Six of these go into each manipulator, 360 a year. Each is the anvil that a shock absorber strikes when an axis overruns. The absorber's 25 mm button arrives parallel to the mounting face, 27 mm above it on the beam, 25 mm on the column and 33 mm under the saddle, and on the block's middle line, with up to 16 kN. It always comes from the same side.

The block sits on a flat face: 15 mm steel on the beam, 20 mm steel on the column, 30 mm aluminium under the saddle. All three may be drilled and tapped. One design must serve all three places. A plate passes 46 mm above the tightest mounting face, and the width is limited to 85 mm. It must come off and go back to the same place.

Friction under two screws shouldn't be trusted with 16 kN, so the force goes into two 8 mm dowels: 16,000 / (2 × 50) = 160 MPa in shear. The screws only hold the block down.

The blow lands up to 33 mm up and tries to tip the block about its rear edge, with 528 N m. I therefore put the two M8 screws on the struck side, 30 mm from that edge, where each takes 8.8 kN. The dowels go behind them.

The block is 40 × 76 × 42 mm, milled from S235 bar in two set-ups. Its height leaves 4 mm under the passing plate. Under the saddle the button's rim reaches 3.5 mm past the block's top, but its middle still lands 9 mm below it. The screw heads are sunk 17 mm, well below the top. The dowel holes run right through and slide over pins fixed in the base, so the block lifts off and returns to its place.

The model, in CadQuery:

```python
"""Stop block."""

import cadquery as cq

CLEARANCE = 9  # M8, ISO 273 medium
COUNTERBORE = 15
LEAD_IN = 0.5
LARGE_PIN = 8
STOP_T, STOP_W, STOP_H, STOP_SINK = 40, 76, 42, 17
STOP_SCREWS, STOP_PINS = ([(s * STOP_T / 4, y) for y in (-27, 27)] for s in (1, -1))
FIT = 0.03

block = (
    cq.Workplane("XY")
    .box(STOP_T, STOP_W, STOP_H, centered=(True, True, False))
    .edges("|Z")
    .fillet(2)
)

block = (
    block.faces(">Z")
    .workplane(origin=(0, 0, STOP_H))
    .pushPoints(STOP_SCREWS)
    .cboreHole(CLEARANCE, COUNTERBORE, STOP_SINK)
)

# Bores that locate the pins, with their lead-in
block = (
    block.faces("<Z")
    .workplane(origin=(0, 0, 0))
    .pushPoints(STOP_PINS)
    .cskHole(LARGE_PIN + FIT, LARGE_PIN + FIT + 2 * LEAD_IN, 90)
)

result = block
```
